Samples shake in a cold chamber under a hood-shaped lid. The liner forms the lid's inner face and keeps moisture out of its insulation. Heights are from the underside of the lid's bottom sheet, on the centre of its opening.
- Opening: 276 mm square, corner radius 65 mm. The liner covers it from below and stays inside a gasket whose inner edge is 298 mm square.
- The sheet lies 4 mm above the deck on that soft gasket, and a push can close this gap.
- Moving parts at the top of their stroke: a cover 96 mm square up to 56 mm, a nut 60 mm across up to 89 mm, a stud up to 107 mm. Keep at least 4 mm away.
- The lid's top sheet is 124.5 mm up; insulation fills the space between.
- Air at about -30 °C; wiping with detergent or 70% ethanol.
- 300 a year; a tool may cost 4,000 euros at most.

A smooth, closed hood over 100 mm deep suits vacuum forming: one raised tool is enough, and there are no seams to trap water. ABS draws well and stays tough at -30 °C.

Height is shared between stud and insulation. The hollow's ceiling lies 116 mm up, 9 mm above the stud. If someone leans on the lid and closes the 4 mm gap, 5 mm remain. Only 5 to 6 mm is left for foam above, which is thin. At the sides the hollow is 220 mm wide outside at its mouth, well clear of the cover, and leaves some 27 mm for foam within the opening.

The flange is 292 mm square. It overlaps the opening by 8 mm for glue and stays 3 mm inside the gasket.

Walls with 5° of draft, 40 mm corners and a 15 mm radius round the top help the sheet to stretch without tearing and to leave the tool. The surface grows about 1.9 times, so 3 mm sheet ends near 1.6 mm on average. The ceiling touches the tool first and stays thicker, at the cost of the foam above it; the lower walls and their corners end thinner. So the hot sheet is blown into a bubble before the tool rises, which evens out much of the difference.

CAD program (FreeCAD, mm):

```python
"""Lid liner."""

import math

import FreeCAD as App
import Part
from FreeCAD import Vector

TRAY_R = 20
LINER = 292
LINER_T = 1.6
CUP, CUP_H, CUP_R, CUP_DRAFT = 220, 118, 40, 5


def rounded_square(size, radius, z):
    """A centred square wire with rounded corners, at height z."""
    c = size / 2 - radius
    arcs = [
        Part.makeCircle(radius, Vector(x, y, z), Vector(0, 0, 1), start, start + 90)
        for x, y, start in ((c, c, 0), (-c, c, 90), (-c, -c, 180), (c, -c, 270))
    ]
    edges = []
    for arc, following in zip(arcs, arcs[1:] + arcs[:1]):
        side = Part.makeLine(arc.Vertexes[-1].Point, following.Vertexes[0].Point)
        edges += [arc, side]
    return Part.Wire(edges)


def cup(inset):
    """The liner's hollow, which clears the stud at the top of its stroke."""
    size, radius = CUP - 2 * inset, CUP_R - inset
    top = CUP_H - inset
    draft = (top + LINER_T) * math.tan(math.radians(CUP_DRAFT))
    form = Part.makeLoft(
        [
            rounded_square(size, radius, -LINER_T),
            rounded_square(size - 2 * draft, radius - draft, top),
        ],
        True,
        True,
    )
    rim = [e for e in form.Edges if e.CenterOfMass.z > top - 0.01]
    return form.makeFillet(15 - inset, rim)


liner = Part.Face(rounded_square(LINER, TRAY_R - 2, -LINER_T)).extrude(Vector(0, 0, LINER_T))
liner = liner.fuse(cup(0)).removeSplitter()
liner = liner.cut(cup(LINER_T)).removeSplitter()

result = liner
Part.show(result)
```
